We want a cover for the encoder at the rear of a machine-tool motor, 3,000 a year, tight to IP65 in coolant splash. It also carries the signal connector, which points up, square to the motor's axis.

Lengths run rearward from the flange it sits on. That flange is 110 mm across and has a 74.95 mm spigot 7 mm long with an O-ring, and M4 threads on a 98 mm circle at 45 degrees and every quarter turn. On the same circle, at 0, 90, 180 and 280 degrees, stand the heads of the four M5 screws that hold the encoder, 6.2 mm high and 9.2 mm across their washers. Inside stand a 68 mm round body and board, with a plug up to 52 mm, and behind it a folded harness that lets the cover come off before it is unplugged. The connector's centre is at 69 mm. It has a 41.3 mm square flange with a flat gasket, four M3 screws on a 31.8 mm square, and a 31.8 mm barrel that reaches 9 mm below the flange. The machine leaves 150 mm of length.

A square, flat seat has to grow out of a round barrel, and at this volume a die with one slide forms both in A380.

The cover is 91 mm long, which leaves room behind the plug for the folded harness. The barrel tapers to 77 mm at the rear. Inside and outside have the same 1 degree of draft, so the wall stays about 3 mm. Four ears, 5 mm thick, take the M4 screws.

The turret is 42 mm square and is faced at 47 mm above the axis. Its port is cored, about 34 mm at the top and narrowing inward, so the barrel drops in. The M3 threads are 7.5 mm deep and end blind in solid metal, so no coolant follows the screws.

A casting is not round enough for an O-ring. I turn the mouth to 75 mm, 8 mm deep with a lead-in, and face the rim. The outside is painted, with the machined faces masked.

The part in CadQuery (millimetres):

```python
"""Encoder cover.

z runs rearward from the flange that the cover sits on, and y points up to the connector.
Sizes that end in _AT count from the motor's front flange face, which lies COVER_AT = 348 mm further forward.
"""

import math
import cadquery as cq

LEAD = 0.5  # lead-in chamfer of the mouth
STOCK = 2.5  # how far the cut for a thread runs out above its face
DRAFT = 1  # draft of the barrel and the turret, degrees
FAR = 130  # a radius beyond every turned piece
PITCH = {3: 0.5, 4: 0.7, 5: 0.8, 6: 1, 8: 1.25}  # ISO metric coarse threads
CLEAR = {3: 3.4, 4: 4.5, 5: 5.5, 6: 6.6, 8: 9}  # ISO 273 clearance holes
STACK_AT = 59
PLATE_T, SHEET_T, SHEETS = 4, 0.5, 414
CORE_AT, CORE_L = STACK_AT + PLATE_T, SHEETS * SHEET_T
REAR_AT = CORE_AT + CORE_L + PLATE_T
REAR_L = 66
PEDESTAL_R = 3
BASE_AT = REAR_AT + REAR_L
BASE_T = 8
BASE_SPIGOT_D = 75
BASE_PCD = 98
COVER_ANGLES = (45, 135, 225, 315)
COVER_AT, COVER_L = BASE_AT + BASE_T, 91
COVER_D, COVER_WALL, COVER_EDGE_R = 77, 3, 1.5
COVER_RIM_D, COVER_RIM_T, COVER_CONE, COVER_SEAT_L = 87, 4, 9, 8
EAR_D = 11
EAR_T = 5
COVER_M = 4
TURRET, TURRET_TOP, TURRET_BLEND, SIGNAL_AT = 42, 47, 0.6, 417
DIE_STOCK = 0.5
SIGNAL = dict(holes=31.8, hole=33)
SHELL_M = 3
SHELL_THREAD = 7.5


def tan(degrees):
    return math.tan(math.radians(degrees))


def upward(y, z):
    """A level plane at height y over station z; its own y points to the front."""
    return cq.Plane(origin=(0, y, z), xDir=(1, 0, 0), normal=(0, 1, 0))


def turned(points):
    """A round piece about z from its (r, z) outline."""
    return cq.Workplane("XZ").polyline(points).close().revolve(360, (0, 0, 0), (0, 1, 0))


def tap_drill_depth(size, depth, run_out=3):
    return depth + run_out * PITCH[size]


def tapped_hole(size, depth, run_out=3):
    """A blind thread that runs down from z = 0, with its core hole and the drill's point."""
    core, floor = (size - PITCH[size]) / 2, tap_drill_depth(size, depth, run_out)
    return turned([(0, STOCK), (size / 2, STOCK), (size / 2, -depth), (core, -depth), (core, -floor), (0, -floor - core * tan(31))])


def cover_radius(z):
    return COVER_D / 2 + (COVER_L - z) * tan(DRAFT)


def cover_outside():
    """The encoder cover's outside as die-cast: rim, ears, barrel and the receptacle's turret."""
    outline = [(0, -DIE_STOCK), (COVER_RIM_D / 2, -DIE_STOCK), (COVER_RIM_D / 2 - 0.2, COVER_RIM_T), (cover_radius(COVER_CONE), COVER_CONE), (COVER_D / 2, COVER_L), (0, COVER_L)]
    barrel = (
        turned(outline)
        .edges(">Z").fillet(COVER_EDGE_R)
        .edges(cq.selectors.NearestToPointSelector((0, 0, COVER_CONE))).fillet(COVER_EDGE_R)
    )

    foot = TURRET_TOP / 2
    side = TURRET + 2 * (TURRET_TOP - foot) * tan(DRAFT)
    turret = (
        cq.Workplane(upward(foot, SIGNAL_AT - COVER_AT))
        .placeSketch(cq.Sketch().rect(side, side).vertices().fillet(PEDESTAL_R))
        .extrude(TURRET_TOP + DIE_STOCK - foot, taper=DRAFT)
    )
    # the seam where the turret meets the barrel
    seam = cq.selectors.BoxSelector((-25, 28, 45), (25, 44, COVER_L + 1), boundingbox=True)

    ears = (
        cq.Workplane("XY", origin=(0, 0, -DIE_STOCK))
        .polarArray(BASE_PCD / 2 - EAR_D / 2, COVER_ANGLES[0], 360, len(COVER_ANGLES))
        .slot2D(2 * EAR_D, EAR_D)
        .extrude(EAR_T + DIE_STOCK, taper=2 * DRAFT)
    )
    return barrel.union(turret).edges(seam).fillet(TURRET_BLEND).union(ears)


def cover_room():
    mouth, floor = BASE_SPIGOT_D / 2 - DIE_STOCK, COVER_L - COVER_WALL
    return (
        turned([(0, -DIE_STOCK), (mouth, -DIE_STOCK), (mouth - floor * tan(DRAFT), floor), (0, floor)])
        .edges(">Z").fillet(COVER_EDGE_R)
    )


def cover_port():
    """The cored hole for the receptacle."""
    radius, depth = SIGNAL["hole"] / 2 + DIE_STOCK, TURRET_TOP / 2
    return cq.Workplane(
        obj=cq.Solid.makeCone(
            radius,
            radius - depth * tan(2 * DRAFT),
            depth,
            cq.Vector(0, TURRET_TOP + DIE_STOCK, SIGNAL_AT - COVER_AT),
            cq.Vector(0, -1, 0),
        )
    )


COVER_SEAT = [(BASE_SPIGOT_D / 2 + LEAD, 0), (BASE_SPIGOT_D / 2, 2 * LEAD), (BASE_SPIGOT_D / 2, COVER_SEAT_L), (BASE_SPIGOT_D / 2 - 2 * LEAD, COVER_SEAT_L + 2 * LEAD)]

cover = cover_outside().cut(cover_room()).cut(cover_port())
cover = cover.cut(turned([(0, -1), (FAR, -1), (FAR, 0), *COVER_SEAT, (0, COVER_SEAT[-1][1])]))

ear_holes = (
    cq.Workplane("XY")
    .polarArray(BASE_PCD / 2, COVER_ANGLES[0], 360, len(COVER_ANGLES))
    .circle(CLEAR[COVER_M] / 2)
    .extrude(2 * EAR_T, both=True)
)
cover = cover.cut(ear_holes)

turret_face = cq.Workplane(upward(TURRET_TOP, SIGNAL_AT - COVER_AT))
cover = cover.cut(turret_face.rect(2 * TURRET, 2 * TURRET).extrude(1))

thread = tapped_hole(SHELL_M, SHELL_THREAD).val()
shell_holes = turret_face.rarray(SIGNAL["holes"], SIGNAL["holes"], 2, 2).eachpoint(lambda loc: thread.moved(loc), True)
cover = cover.cut(shell_holes)

result = cover
```
